Left half of the cover round a tilted hinge drive on a surgical holder arm; it meets the right half on the vertical middle plane. 100 a year.

Datum: the centre of the drive's output face. The drive's axis slopes 35° and rises toward the arm's post; heights along it are positive upward, and "front" is square to it, on its upper side.

- Drive: 47 mm across, from 0 down to −81.5 mm.
- A ring of 53 mm turns with it, from −14 to −28 mm. A link leaves the ring between −1 and −28 mm, and swings to 26° past the front on this side.
- Fixed bracket: 42 mm wide, with an M3 thread in its side, 20 mm behind the axis at +3.5 mm.
- The bracket's foot lies under the post, whose axis is vertical and 65 mm from the datum, measured level. The post's own cover, 66 mm across, ends 38 mm below the datum and turns against this one. It widens to 76 mm within the first 3 mm above the datum, and from 20 mm above the datum a lug on it reaches 45.5 mm from the post's axis.
- A 3.6 mm lead, 60 mm below the datum, must be held.
- Wiped with disinfectant.

The shape follows a tilted drive and an upright post, and no mould is worth its price at 100 a year. I print it in PA12 from powder with a 2 mm wall and paint it.

The pod is 56 mm wide over both halves, so 52 mm inside. That clears the drive but not the 53 mm ring. A window from −33 to +2 mm therefore takes the wall away from 18 mm behind the axis round to the front, and the link swings through it. Beads above and below stiffen its edges.

One M3 screw holds the half to the bracket, in a boss with a well for its head. A thread-forming screw joins the halves behind the drive, where its boss clears the motor by 1.7 mm.

Under the post the shell forms a round chin, 66 mm across like the cover above, with a 0.6 mm gap so that they turn freely. A half-round groove in a rib is there to grip the lead when the halves close. As drawn it does not: the two grooves form a 3.6 mm hole, the lead's own size, and the joining bosses meet before the lead is squeezed, so it can slip. Before the halves are made, the groove in both must go down to 3.2 mm, which squeezes the lead by 0.4 mm.

The part in CadQuery (millimetres):

```python
"""Pod shell left: half of the cover round the drive, which is called R1 here.

Drawn in the whole arm's coordinates: z is up, x = 0 is the middle plane, and this half lies at negative x.
The brief's datum is at (0, -518.5, 653.1). In the frame POD, z runs up the drive's axis from RCM, and the datum is at z = 185.
"""

import math
import cadquery as cq

WALL = 2  # all printed covers
SEAM = 0.15  # half the gap between two half shells
POST_Y = -453
COLLAR_D, COLLAR_Z, POST_D, POST_FOOT = 76, (655, 700), 66, 615
CHIN_FLOOR = 588
LEAD_D = 3.6
RCM = cq.Vector(0, -670, 547)
R1_SLOPE = math.radians(35)  # above the horizontal
POD_HALF, POD_FRONT, POD_BACK, POD_SPAN, POD_WINDOW = 28, 27, -46, (100, 194.5), (152, 187)
POD_SCREWS = ((-20, 188.5), (-29, 145))  # the lower one passes behind the drive

R1_AXIS = cq.Vector(0, math.cos(R1_SLOPE), math.sin(R1_SLOPE))
POD_UP = cq.Vector(0, -math.sin(R1_SLOPE), math.cos(R1_SLOPE))
POD = cq.Plane(origin=RCM, xDir=(-1, 0, 0), normal=R1_AXIS)  # y is the pod's front
POD_SIDE = cq.Plane(origin=RCM, xDir=POD_UP, normal=(-1, 0, 0))  # (y, z) of POD, seen from the side


def outline(corners, wp):
    """A closed wire through corners (a, b) or (a, b, radius)."""
    spots = [cq.Vector(c[0], c[1], 0) for c in corners]
    for k, (corner, p) in enumerate(zip(corners, spots)):
        radius = corner[2] if len(corner) > 2 else 0
        u = (spots[k - 1] - p).normalized()
        v = (spots[(k + 1) % len(spots)] - p).normalized()
        half = u.getAngle(v) / 2
        leg = radius / math.tan(half)
        start = p + u * leg
        wp = wp.lineTo(start.x, start.y) if k else wp.moveTo(start.x, start.y)
        if radius:
            middle = p + (u + v).normalized() * (radius / math.sin(half) - radius)
            end = p + v * leg
            wp = wp.threePointArc((middle.x, middle.y), (end.x, end.y))
    return wp.close()


def oblong(a0, a1, b0, b1, radius=0):
    return [(a0, b0, radius), (a1, b0, radius), (a1, b1, radius), (a0, b1, radius)]


def mirrored(right):
    """A symmetric outline from its right half."""
    return right + [(-c[0], *c[1:]) for c in reversed(right) if c[0]]


def prism(corners, plane, h0, h1):
    """Extrudes an outline from h0 to h1 along the plane's normal."""
    return outline(corners, cq.Workplane(plane).workplane(offset=h0)).extrude(h1 - h0)


def rod(d, plane, h0, h1, centre):
    return cq.Workplane(plane).workplane(offset=h0).moveTo(*centre).circle(d / 2).extrude(h1 - h0)


def turned(section):
    """Revolves a section of corners (diameter, z) or (diameter, z, radius) about the post's axis."""
    corners = [(c[0] / 2, *c[1:]) for c in section]
    return outline(corners, cq.Workplane("XZ", origin=(0, POST_Y, 0))).revolve(360, (0, 0, 0), (0, 1, 0))


def pod_skin(i=0):
    w, (end, top) = POD_HALF - i, POD_SPAN
    post = POST_D - 2 * i

    def on_rim(e):
        """The edges round the can's lower end, without those that cross it."""
        p = POD.toLocalCoords(e.Center())
        return p.z < end + 15 and not (abs(p.x) < 1 and -20 < p.y < -5)

    can = (
        prism(mirrored([(w, POD_BACK + i, 11 - i), (w, POD_FRONT - i, 21 - i)]), POD, end - 5, top + 30)
        .intersect(prism(
            [(40, end + i), (-12, end + i, 40 - i), (POD_BACK - 4, end + 8 + i), (POD_BACK - 4, top + 30), (40, top + 30)],
            POD_SIDE, -40, 40,
        ))
        .edges().filter(on_rim).fillet(8 - i)
    )
    step = prism(oblong(-6 - i, 40, top - i, 260, 3), POD_SIDE, -40, 40)  # the step behind the hood
    hood = prism(mirrored([(w, POD_BACK + i, 11 - i), (w, -6 - i, 2.5 - i)]), POD, top, 245)
    foot = turned([(0, CHIN_FLOOR + i), (post, CHIN_FLOOR + i, 10 - i), (post, POST_FOOT + 5), (0, POST_FOOT + 5)])
    chin = (
        prism(
            [(POST_Y, CHIN_FLOOR + 0.5 + i), (-488 + i / 2, CHIN_FLOOR + 0.5 + i, 8), (-512 + i, 612), (-500, 628), (POST_Y, 628)],
            "YZ", i - 23.5, 23.5 - i,
        )
        .faces("<X or >X").edges().fillet(4 - i)
    )
    # keel for the motor cable
    keel = prism([(-480, CHIN_FLOOR + 1 + i), (-534, CHIN_FLOOR + 1 + i), (-510, 612), (-480, 612)], "YZ", i - 7, 7 - i)
    above_foot = prism(oblong(POST_Y - 8, 0, POST_FOOT - 0.5, 800), "YZ", -50, 50)
    return can.cut(step).union(hood).union(foot).union(chin).union(keel).cut(above_foot)


LUG_SCREW = (POST_Y - COLLAR_D / 2 - 3.5, 677)
KEEL_Z, KEEL_GRIP = CHIN_FLOOR + 5.5, (-514, -506)
BRACKET_HALF = 21

(low, high), horn = POD_WINDOW, LUG_SCREW[1] - 4
edge = -18  # link 1 swings further back on the right

shell = pod_skin()
for z0, z1 in ((low - 2.5, low), (high, high + 3)):  # beads round the window
    shell = shell.union(prism(mirrored([(POD_HALF + 1, -18), (POD_HALF + 1, POD_FRONT + 1, 24)]), POD, z0, z1))
shell = shell.cut(pod_skin(WALL)).cut(prism(oblong(edge, 50, low, high, 2), POD_SIDE, -40, 40))

# the halves close round the lead of R1 here
grip_length = KEEL_GRIP[1] - KEEL_GRIP[0]
grip = (
    cq.Workplane("XY")
    .box(12, grip_length, KEEL_Z + 4 - (CHIN_FLOOR + 2), centered=(True, False, False))
    .translate((0, KEEL_GRIP[0], CHIN_FLOOR + 2))
)
lead = cq.Workplane("XZ", origin=(0, KEEL_GRIP[1], KEEL_Z)).circle(LEAD_D / 2).extrude(grip_length)
shell = shell.union(grip).cut(lead)

shell = shell.cut(turned([
    (0, POST_FOOT - 0.6), (POST_D + 1.6, POST_FOOT - 0.6), (POST_D + 1.6, COLLAR_Z[0] - 3.5), (COLLAR_D + 1.6, COLLAR_Z[0] - 0.5),
    (COLLAR_D + 1.6, horn), (COLLAR_D + 19, horn), (COLLAR_D + 19, 760), (0, 760),
]))

# Keeps one half shell.
shell = shell.intersect(prism(oblong(-1000, 1000, -1000, 1000), "YZ", -SEAM, -300))

boss_skin = pod_skin(0.5)

# A boss from the skin in to the metal at foot, with a well down to the screw head's seat.
spot, foot, seat = POD_SCREWS[0], BRACKET_HALF, BRACKET_HALF + 2
shell = (
    shell.union(rod(7.6, POD_SIDE, foot, 60, spot).intersect(boss_skin))
    .cut(rod(3.4, POD_SIDE, foot * 0.98, seat, spot))
    .cut(rod(6, POD_SIDE, seat, 60, spot))
)

# A thread-forming screw from the left half into the right one.
spot = POD_SCREWS[1]
shell = (
    shell.union(rod(7.6, POD_SIDE, 0, 60, spot).intersect(boss_skin))
    .cut(rod(3.2, POD_SIDE, 0, 3, spot))
    .cut(rod(5.8, POD_SIDE, 3, 60, spot))
)

result = shell
```
